Children flick this small rotor at the tail of a toy helicopter, or blow on it. Nothing drives it.

Sizes are from the face of the shoulder it runs against, along its axis.

- Pin: 4.6 mm across, plastic, unlubricated.
- Shoulder: 6.6 mm across. The boom's side lies 0.7 mm behind its face.
- Retention: a springy barb on one side of the pin, 6.1 mm from the shoulder, standing 0.55 mm proud. The rotor is pushed over it by hand.
- Room: 40 mm across.
- It must turn freely, have no sharp tips and survive a parcel drop loose in the carton.
- Yearly need: 100,000.

With only a finger or a breath to turn it, free running matters most. The bore is 4.9 mm, 0.3 mm over the pin, and the hub is 5.8 mm long, which leaves 0.3 mm between shoulder and barb. A 0.3 mm lead-in on the inner end helps the barb spring in as the hub passes.

A ring 33 mm across, 3 mm wide and 1.1 mm thick closes off the spoke tips. It sits at the middle of the hub's length, about 2 mm clear of the boom. Three spokes, 1.1 mm thick and pitched at 30 degrees, widen outward so that breath catches them.

It is one piece of ABS, injection moulded and drawn along the axis. The spokes stand apart in plan, so the mould needs no side cores. Each spoke's edges lean in by 3 degrees above and below its middle plane, so that it is widest there, where the mould parts. If they leaned out by as much, they would leave a waist 0.03 mm deep that catches on the steel.

The model, in CadQuery:

```python
"""Tail rotor. Its origin lies on the axis, in the middle of the hub; the end toward -z, with the lead-in, faces the shoulder."""

import math
import cadquery as cq

shut_off = 3  # degrees, where steel shuts on steel
lead_in = 0.3
blades = 3
blade_thickness = 1.1
first_blade = 60
tail_pin_d = 4.6
tail_ring_d, tail_ring_height, tail_ring_wall = 33, 3, 1.1
tail_hub_d, tail_hub_length, tail_play = 7.6, 5.8, 0.3
tail_blade_plan, tail_blade_pitch = [(2, 0.6), (17, 1.7)], 30


def flat_loft(first, second):
    """The solid with flat faces between two polygons."""
    sides = [(first[k - 1], first[k], second[k], second[k - 1]) for k in range(len(first))]
    faces = [
        cq.Face.makeFromWires(cq.Wire.makePolygon([cq.Vector(*p) for p in corners], close=True))
        for corners in (first, second, *sides)
    ]
    return cq.Workplane(obj=cq.Solid.makeSolid(cq.Shell.makeShell(faces)))


def blade_wedge(plan, pitch, height):
    """A blade's middle plane, along +x with its -y edge up, carried up or down by height. Its edges lean in as it goes, so that the mould opens."""
    rise, draw = math.tan(math.radians(pitch)), abs(height) * math.tan(math.radians(shut_off))
    corners = [(r, way * w) for (r, w), way in zip(plan + plan[::-1], (1, 1, -1, -1))]
    narrowed = [(x, y - math.copysign(draw, y)) for x, y in corners]
    return flat_loft([(x, y, -y * rise) for x, y in corners], [(x, y, height - y * rise) for x, y in narrowed])


def blade(plan, pitch):
    half = blade_thickness / 2 / math.cos(math.radians(pitch))
    return blade_wedge(plan, pitch, half).union(blade_wedge(plan, pitch, -half))


def turned_z(points):
    """Turned about z; the points are r, z."""
    return cq.Workplane("XZ").polyline(points).close().revolve(360, (0, 0, 0), (0, 1, 0))


r, h, hub, end = tail_ring_d / 2, tail_ring_height / 2, tail_hub_d / 2, tail_hub_length / 2
bore, inner = (tail_pin_d + tail_play) / 2, r - tail_ring_wall
spoke = blade(tail_blade_plan, tail_blade_pitch).intersect(
    cq.Workplane().cylinder(2 * h, r - 0.5).rotate((0, 0, 0), (0, 0, 1), 180)
)
rotor = turned_z([(0, -end), (hub, -end), (hub, end), (0, end)])
for k in range(blades):
    rotor = rotor.union(spoke.rotate((0, 0, 0), (0, 0, 1), first_blade + k * 360 / blades))
rotor = rotor.union(turned_z([(inner, -h), (r - 0.05, -h), (r, 0), (r - 0.05, h), (inner, h)]))
rotor = rotor.cut(turned_z([(0, -end), (bore + lead_in, -end), (bore, lead_in - end), (bore, end), (0, end)]))

result = rotor
```
